- Fixed housing for the return spring of a small cord drum on a potentiometer. Needed: 100 a year.
- Datum: the bushing's shoulder, heights along the shaft.
- Bushing M7, 6.5 high; locating lug 1.2 × 2.6, 1 high, 7.8 from the axis. Nut 10 across flats, 2 thick, on a 12.5 × 0.8 washer, tightened with a socket 14.7 outside.
- Spring: strip 3 × 0.2, coil 19.8 across, lying on a loose disc 20.2 × 0.6 whose top is at 7.2. Its outer end must be held against 20.3 N mm.
- Spool turning round and over it: skirt bore 23.8 from 7.3 up, floor at 11.1.
- Cover: bore 30.8, shoulder at 6.7. It snaps on with barbs that reach in to 30.0 across below 5.2, and must click round in 15° steps.
- A snagged sleeve pulls with 20 N away from the potentiometer.
- Dry, 10 to 35 °C. All sizes in mm.

Three things nest here: nut, spring and cover. I print the cup solid in PLA, cavity up, with 0.1 mm layers because the outer cone leans out steeply.

- **Nut's well:** 16 mm across for the 14.7 mm socket, over a 1.8 mm floor. A 0.5 mm chamfer at its foot keeps the cone's neck 1.6 mm thick, except over the lug's pocket; a sharp corner would leave 1.3 mm. The 20 N pull over that ring, about 80 mm², is only 0.25 MPa.
- **Spring's room:** 20.6 mm inside and 23 mm outside, which leaves the spool 0.4 mm. A ledge at 6.6 mm carries the disc.
- **Hook:** the strip passes through a 1 mm gap in the wall and lies on a flat cut 0.3 mm deep, so it stays inside the spool's skirt.
- **Cover's seat:** a rim 30.6 mm across, with the cone behind it for the barbs and 24 notches, 0.2 mm deep, for the clicks.

A pocket over the lug stops the cup from turning.

The part in FreeCAD (millimetres):

```python
"""Spring cup."""

import FreeCAD as App
import Part
from FreeCAD import Vector

LEAD_IN = 0.4
LUG_AT, LUG_T, LUG_W, LUG_H = 7.8, 1.2, 2.6, 1  # locating lug
SLOT_Z = 7.2
SLOT_ANGLE = -65  # the shaft's slot, which takes the spring's inner end, from +y
CUP_FOOT_D, CUP_FOOT_H, CUP_RIM_D, CUP_RIM_Z, CUP_RIM_TOP, RIM_CHAMFER = 17.2, 0.6, 30.6, 5.3, 6.7, 0.3
CUP_FLOOR, CUP_HOLE, NUT_ROOM = 1.8, 7.3, 16  # takes the M7 bushing and a 10 mm socket wrench
WELL_CHAMFER = 0.5  # at the foot of the nut's well, where it backs the cone's neck
BARREL_D, BARREL_WALL, BARREL_TOP = 23, 1.2, 10.5  # the wall round the spring
DISC_T = 0.6
DISC_Z = SLOT_Z - DISC_T
HOOK_ANGLE, HOOK_GAP, HOOK_LENGTH, HOOK_FLAT = 50 + SLOT_ANGLE, 1, 3, 0.3  # where the spring hooks on the wall
DETENTS, DETENT_R, DETENT_DEPTH = 24, 0.6, 0.2  # the cover clicks round in steps of 15 degrees at about 0.3 N m

hole, foot, rim, barrel = CUP_HOLE / 2, CUP_FOOT_D / 2, CUP_RIM_D / 2, BARREL_D / 2
room = barrel - BARREL_WALL
origin, axis = Vector(0, 0, 0), Vector(0, 0, 1)

profile = [
    (hole + LEAD_IN, 0), (foot, 0), (foot, CUP_FOOT_H), (rim, CUP_RIM_Z),  # the cone
    (rim, CUP_RIM_TOP - RIM_CHAMFER), (rim - RIM_CHAMFER, CUP_RIM_TOP),  # the cover's seat
    (barrel, CUP_RIM_TOP), (barrel, BARREL_TOP), (room + LEAD_IN, BARREL_TOP), (room, BARREL_TOP - LEAD_IN), (room, DISC_Z),  # the spring's room
    (NUT_ROOM / 2, DISC_Z), (NUT_ROOM / 2, CUP_FLOOR + WELL_CHAMFER), (NUT_ROOM / 2 - WELL_CHAMFER, CUP_FLOOR),  # the nut's
    (hole, CUP_FLOOR), (hole, LEAD_IN),
]
points = [Vector(x, 0, z) for x, z in profile]
cup = Part.Face(Part.makePolygon(points + points[:1])).revolve(origin, axis, 360)

# pocket for the locating lug
pocket_t, pocket_w = LUG_T + 2 * LEAD_IN, LUG_W + LEAD_IN
cup = cup.cut(Part.makeBox(pocket_t, pocket_w, LUG_H + 0.3, Vector(LUG_AT - pocket_t / 2, -pocket_w / 2, 0)))

# detent notches
notch = Part.makeCylinder(DETENT_R, CUP_RIM_TOP, Vector(rim + DETENT_R - DETENT_DEPTH, 0, 0))
cup = cup.cut([notch.rotated(origin, axis, i * 360 / DETENTS) for i in range(DETENTS)])

# gap and flat for the spring's hook
hook_h = BARREL_TOP - SLOT_Z
gap = Part.makeBox(3 * BARREL_WALL, HOOK_GAP, hook_h, Vector(barrel - 1.5 * BARREL_WALL, -HOOK_GAP, SLOT_Z))
flat = Part.makeBox(BARREL_WALL, HOOK_LENGTH, hook_h, Vector(barrel - HOOK_FLAT, 0, SLOT_Z))
cup = cup.cut(gap.fuse(flat).rotated(origin, axis, HOOK_ANGLE))

result = cup.removeSplitter()
Part.show(result)
```
